- Job: carry the adjusting screw that ends an eating arm's swing at the diner's mouth.
- Datum: the swing axis and the top of the 4 mm base plate. The x axis points to the arm's stop peg at its outermost mouth position.
- The peg runs on a 32 mm radius and wears a 14 mm sleeve. The stop must be adjustable over the 30° from there.
- Screw: M5, 24 mm of thread, head 9 x 2.5 mm. Its axis is parallel to y, at x = 30 and 10 mm up. Drawn back, its striking face is at y = -7. A key reaches its tail from outside.
- Load: up to 845 N along the screw, from a spasm.
- The setting must not drift under repeated knocks.
- Room: between a spring of 23.3 mm outer radius and a wall at 39.5 mm; 24 mm high; back to -95°.
- The base plate is open from below. Some water gets in.
- 250 a year.

The block is a nut that must not shift under 845 N. I mill it from 6061 as an arc between radii 25.5 and 39 mm, 15 mm high, which clears both spring and wall.

Its front face is at y = -9.5, where the screw's head seats. At x = 30 the thread runs 15.4 mm through the block. With the screw 16 mm out, at the far end of the range, 8 mm is still engaged.

A 4 mm dowel into the base plate stands directly under the screw's line, so the load does not twist the block about it: 845 N over 12.6 mm² is 67 MPa in shear. Two M5 screws from below hold the block down.

A 3 mm hole from the top passes 3.6 mm beside the screw's axis and so breaks into the thread. A soft pin pressed in there rubs on the screw and keeps the setting.

The model, in build123d:

```python
"""Stop block."""

import math
from build123d import *

PIN_FIT = 0.02  # on the reamer of a bought pin: under if it is pressed, over if it is bonded
PITCH = {3: 0.5, 4: 0.7, 5: 0.8}
BASE_T = 4
MOUTH_HEAD = (9, 2.5)
MOUTH_THREAD_L = 24
BRAKE_L = 8
BRAKE_HOLE_D = 3
BRAKE_AT = (3.6, 3.5)
POST_R = 32
BUFFER_D = 14
BLOCK_FACE = -BUFFER_D / 2 - MOUTH_HEAD[1]
BLOCK_RS, BLOCK_H, BLOCK_END, BLOCK_SCREW_ANGLES, BLOCK_TAP = (25.5, 39), 15, -84, (-48, -72), 10
BLOCK_DOWEL_D = 4
BLOCK_DOWEL_AT = (30, -16)
SWING_SCREW_R = 30
SWING_SCREW_H = 10


def polar(radius, angle):
    return radius * math.cos(math.radians(angle)), radius * math.sin(math.radians(angle))


def profile(path, plane=Plane.XZ):
    """A closed sketch through points. ((via), (end)) is an arc; a third number rounds that corner or, if negative, chamfers it."""
    with BuildSketch(plane) as sketch:
        with BuildLine():
            at = path[0][:2]
            for step in (*path[1:], path[0]):
                if isinstance(step[0], tuple):
                    ThreePointArc(at, *step)
                    at = step[1]
                elif step[:2] != at:
                    Line(at, step[:2])
                    at = step[:2]
        make_face()
        for x, y, size in (step for step in path if len(step) == 3):
            corner = sketch.vertices().sort_by_distance((x, y, 0))[0]
            fillet(corner, size) if size > 0 else chamfer(corner, -size)
    return sketch.sketch


def facing(point, outward):
    """Where a hole enters a face, or a screw's head bears on it."""
    return Plane(point, z_dir=outward).location


def cut_hole(*steps):
    """Cuts a hole at the current locations from its (diameter, depth) steps."""
    points = [(0, -steps[0][1]), *((d / 2, -depth) for d, depth in steps)]
    points += [(0, points[-1][1])] * (steps[-1][0] > 0)
    add(Solid.revolve(Face(Wire.make_polygon([(r, 0, z) for r, z in points])), 360, Axis.Z), mode=Mode.SUBTRACT)


def drill_depth(size, depth):
    return depth + 2 * PITCH[size]


def plain_hole(d, depth):
    cut_hole((d, 0), (d, depth))


def dowel_hole(d, depth):
    cut_hole((d, 0), (d, depth + 1), (0, depth + 1 + 0.3 * d))


def tapped_hole(size, depth):
    core, drilled = size - PITCH[size], drill_depth(size, depth)
    cut_hole((size, 0), (size, depth), (core, depth), (core, drilled), (0, drilled + 0.3 * core))


def block_outline():
    inner, outer = BLOCK_RS
    on_face, middle = (lambda radius: (math.sqrt(radius ** 2 - BLOCK_FACE ** 2), BLOCK_FACE)), BLOCK_END / 2
    return profile([on_face(inner), (polar(inner, middle), polar(inner, BLOCK_END)), polar(outer, BLOCK_END), (polar(outer, middle), on_face(outer))], Plane.XY)


BLOCK_BRAKE = (SWING_SCREW_R - BRAKE_AT[0], BLOCK_FACE - BRAKE_AT[1])
BLOCK_BRAKE_DEPTH = BLOCK_H - SWING_SCREW_H + BRAKE_L / 2

with BuildPart() as block:
    extrude(block_outline(), BLOCK_H, dir=(0, 0, 1))
    with Locations(facing((SWING_SCREW_R, BLOCK_FACE, SWING_SCREW_H), (0, 1, 0))):
        plain_hole(5, MOUTH_THREAD_L)
    with Locations(*(facing((*polar(POST_R, a), 0), (0, 0, -1)) for a in BLOCK_SCREW_ANGLES)):
        tapped_hole(5, BLOCK_TAP)
    with Locations(facing((*BLOCK_DOWEL_AT, 0), (0, 0, -1))):
        dowel_hole(BLOCK_DOWEL_D - PIN_FIT, BASE_T)
    with Locations((*BLOCK_BRAKE, BLOCK_H)):
        dowel_hole(BRAKE_HOLE_D, BLOCK_BRAKE_DEPTH - 1)

result = block.part
```
